This shaft brings a motor's torque into the gear train on one side of a crawler. Distances are measured inboard from the body's side face, along the shaft.

It drives two 30-tooth gears, module 2, 20°, whose axes lie 48 mm away on opposite sides; their teeth stand between 3 and 11 mm. A ball bearing 12 x 28 x 8 sits at 12.5 to 20.5 mm, and another, 12 x 24 x 6, from 0.5 mm inboard to 5.5 mm outboard. The driving mitre gear has a 12 mm bore from 23 to 39 mm, with a 4 mm keyway; a 2.5 mm spacer parts it from the bearing.

Peak torque is 12 N m in either direction, at 54 rpm. The gears run in grease, shut off from water. We build 120 a year.

A centre distance of 48 mm with 30 teeth leaves 18 for the pinion. I make gear and shaft in one piece: it saves a second key, and the teeth run true to the bearing seats. The steel is 16MnCr5, turned and hobbed, then case-hardened at the gear, with the seats ground.

At 12 N m the teeth carry 12 / 0.018 = 667 N. On an 8 mm face that is about 134 MPa at the root. The shoulders beside the gear are 15.4 mm across, far below the 31 mm root circle, so the hob runs out freely and each shoulder touches only its bearing's inner ring.

The mitre gear sits on an 11.98 mm seat, a shade under the bearing seats, so the bearing passes it without force. The keyseat is 12 mm long and 2.5 deep. Counting only the 9.5 mm left beneath it, torsion is 71 MPa.

The part in CadQuery (millimetres):

```python
"""Pinion shaft. z = 0 is the body's side face and z runs outward, so distances inboard are negative."""

import math
import cadquery as cq

KEY_GRIP = 0.02  # keyseats are P9


def gear_outline(plane, module, teeth, backlash):
    """Involute teeth of 20 degrees; one tooth points along +x."""
    pitch = module * teeth / 2
    base, root, tip = pitch * math.cos(math.radians(20)), pitch - 1.25 * module, pitch + module
    involute = lambda r: math.tan(a := math.acos(min(base / r, 1))) - a
    half = lambda r: (math.pi * module / 2 - backlash) / (2 * pitch) + involute(pitch) - involute(r)
    radii = [base + (tip - base) * (k / 4) ** 1.5 for k in range(5)]
    point = lambda r, a: (r * math.cos(a), r * math.sin(a))
    step = 2 * math.pi / teeth
    flat = plane.moveTo(*point(root, -half(base)))
    for k in range(teeth):
        a = k * step
        flat = (
            flat.lineTo(*point(base, a - half(base)))
            .spline([point(r, a - half(r)) for r in radii[1:]], includeCurrent=True)
            .threePointArc(point(tip, a), point(tip, a + half(tip)))
            .spline([point(r, a + half(r)) for r in radii[-2::-1]], includeCurrent=True)
            .lineTo(*point(root, a + half(base)))
            .threePointArc(point(root, a + step / 2), point(root, a + step - half(base)))
        )
    return flat.close()


def keyseat(radius, z, length, width, depth):
    """A round-ended keyseat on the +x side of a shaft."""
    return (
        cq.Workplane("YZ", origin=(radius - depth, 0, z))
        .slot2D(length, width - KEY_GRIP, 90)
        .extrude(depth + 1)
    )


MODULE = 2
DRIVE_TEETH = 18
RIM_OF_GEAR = (2, 10)
BACKLASH = 0.12
BODY_X = 80
CHAMBER_DEEP = 14
INNER_BEARING = (12, 28, 8)
PINION_BEARING_DEEP = 6.5
MOTOR_X = 27
GEAR_Z = -13  # RIM_OF_GEAR counts outward from here: the teeth stand from -11 to -3

MITRE_BACK = 30
MITRE_LONG = 16
MITRE_KEY = 4
MITRE_Z = MOTOR_X + MITRE_BACK - BODY_X
PINION_BEARINGS = (-CHAMBER_DEEP - PINION_BEARING_DEEP, -0.5)
PINION_SHOULDER = PINION_BEARINGS[0] + INNER_BEARING[2]
PINION_KEY = (MITRE_Z - MITRE_LONG / 2, 12)
PINION_SEATS = (5.99, 6.004)  # radii under the mitre gear and the bearings
HUB = 7.7
HUB_FILLET = 1

near, far = [GEAR_Z + z for z in RIM_OF_GEAR]
core = MODULE * (DRIVE_TEETH / 2 - 1.25) - 0.2  # just inside the root circle: the teeth are added round it

shaft = (
    cq.Workplane("XZ")
    .moveTo(0, MITRE_Z - MITRE_LONG)
    .lineTo(5.5, MITRE_Z - MITRE_LONG)
    .lineTo(PINION_SEATS[0], MITRE_Z - MITRE_LONG + 0.5)
    .lineTo(PINION_SEATS[0], PINION_BEARINGS[0] - 0.5)
    .lineTo(PINION_SEATS[1], PINION_BEARINGS[0])
    .lineTo(PINION_SEATS[1], PINION_SHOULDER)
    .lineTo(HUB, PINION_SHOULDER)
    .lineTo(HUB, near - HUB_FILLET)
    .tangentArcPoint((HUB + HUB_FILLET, near), relative=False)
    .lineTo(core, near)
    .lineTo(core, far)
    .lineTo(HUB + HUB_FILLET, far)
    .tangentArcPoint((HUB, far + HUB_FILLET), relative=False)
    .lineTo(HUB, PINION_BEARINGS[1])
    .lineTo(PINION_SEATS[1], PINION_BEARINGS[1])
    .lineTo(PINION_SEATS[1], 4.8)
    .lineTo(5.5, 5.3)
    .lineTo(0, 5.3)
    .close()
    .revolve(360, (0, 0), (0, 1))
)
shaft = shaft.cut(keyseat(6, *PINION_KEY, MITRE_KEY, 2.5))

teeth = gear_outline(
    cq.Workplane("XY", origin=(0, 0, near)), MODULE, DRIVE_TEETH, BACKLASH
).extrude(far - near)

result = shaft.union(teeth)
```
